On a fixed, ground 2 mm pin in a small servo turns a compound gear at 4,800 rpm, and this is its toothed core. Counting height from the seat at the pin's foot, the core turns as one with an aluminium wheel 1 mm thick lying at 0.15 to 1.15 mm, and drives a hardened 48-tooth wheel of module 0.3, shift -0.4, at 1.5 to 2.8 mm, on an axis 9 mm away, at 4 to 1. Another gear on the same pin begins at 3.1 mm; the torque peaks at 0.12 N m, grease is the only lubricant, and 5,000 cores a year are needed.

Four to one against 48 teeth means 12 teeth. So few would be undercut, so they are shifted out by 0.4, which also thickens the wall over the bore: roots of 3.09 mm over a 2.05 mm hole leave 0.52 mm.

The tooth load is 0.12 N m / 1.8 mm = 67 N, and the bore runs straight on the pin. Both call for a hard surface, so it is 16MnCr5, turned, hobbed and case-hardened.

It is 3 mm long, which leaves 0.1 mm of end play. Over the first 1.1 mm the teeth are turned down to 3.9 mm and press into the wheel. The shoulder sets the wheel's height, and the core's end stands 0.1 mm proud of it, so steel and not aluminium rubs on the seat. The 1.9 mm of full teeth covers the driven wheel.

The bore has 0.05 mm of play, because the thin rim moves in hardening.

The part in build123d (millimetres):

```python
"""First pinion."""

import math
from typing import NamedTuple
from build123d import *

class Teeth(NamedTuple):
    module: float
    count: int
    shift: float
    backlash: float = 0.025
    pressure: float = 20
    root_fillet: float = 0  # drawn on moulded teeth; a hob rounds the roots that it cuts

    @property
    def tip_d(self):
        return self.module * (self.count + 2 + 2 * self.shift)

    @property
    def root_d(self):
        return self.module * (self.count - 2.5 + 2 * self.shift)


SHIFT = 0.4  # pinions out, wheels in
PINION_1 = Teeth(0.3, 12, SHIFT)
CENTRE_PIN_D = 2
FAST_GEAR_PLAY = 0.05  # the first pinion's thin rim moves most in hardening, and the horn doesn't feel its play
BORE_1 = CENTRE_PIN_D + FAST_GEAR_PLAY
STUB_D = 3.9
STUB_1_L = 1.1
PINION_1_L = 3
EDGE = 0.1  # broken edges of small turned pieces


def polar(radius, degrees):
    return radius * math.cos(math.radians(degrees)), radius * math.sin(math.radians(degrees))


def half_section(points):
    """The (radius, height) outline of a turned piece."""
    with BuildSketch(Plane.XZ) as section:
        with BuildLine():
            Polyline(points, close=True)
        make_face()
    return section.sketch


def tooth_gaps(teeth):
    """The gaps between involute teeth, with a tooth on +x."""
    pressure = math.radians(teeth.pressure)
    pitch_r = teeth.module * teeth.count / 2
    base_r, root_r, out_r = pitch_r * math.cos(pressure), teeth.root_d / 2, teeth.tip_d / 2 + 0.1 * teeth.module
    thickness = teeth.module * (math.pi / 2 + 2 * teeth.shift * math.tan(pressure)) - teeth.backlash

    def flank(radius, side):
        roll = math.acos(min(base_r / radius, 1))
        half_tooth = thickness / (2 * pitch_r) + math.tan(pressure) - pressure - math.tan(roll) + roll
        return polar(radius, side * (180 / teeth.count - math.degrees(half_tooth)))

    foot_r = max(base_r, root_r)
    with BuildSketch() as gap:
        with BuildLine():
            for side in (-1, 1):
                ThreePointArc([flank(r, side) for r in (foot_r, (foot_r + out_r) / 2, out_r)])
                if foot_r > root_r:
                    Line(flank(root_r, side), flank(foot_r, side))
            Line(flank(root_r, -1), flank(root_r, 1))
            Polyline(flank(out_r, -1), (out_r + teeth.module, 0), flank(out_r, 1))
        make_face()
        if teeth.root_fillet:
            fillet(gap.vertices().group_by(Axis.X)[0], teeth.root_fillet)
    with BuildSketch() as gaps:
        with PolarLocations(0, teeth.count, start_angle=180 / teeth.count):
            add(gap.sketch)
    return gaps.sketch


def pinion_outside(teeth, stub_d, stub_l, length):
    """From the stub's end, at height 0, to the end of the full teeth."""
    tip, stub = teeth.tip_d / 2, stub_d / 2
    return [(stub - EDGE, 0), (stub, EDGE), (stub, stub_l), (tip, stub_l), (tip, length - EDGE), (tip - EDGE, length)]


teeth = PINION_1
bore_d = BORE_1
stub_d = STUB_D
stub_l = STUB_1_L
length = PINION_1_L

bore = bore_d / 2
blank = half_section([(bore, EDGE), (bore + EDGE, 0), *pinion_outside(teeth, stub_d, stub_l, length), (bore + EDGE, length), (bore, length - EDGE)])
gaps = tooth_gaps(teeth)
with BuildPart() as gear:
    revolve(blank, Axis.Z)
    extrude(gaps, length, dir=(0, 0, 1), mode=Mode.SUBTRACT)

result = gear.part
```
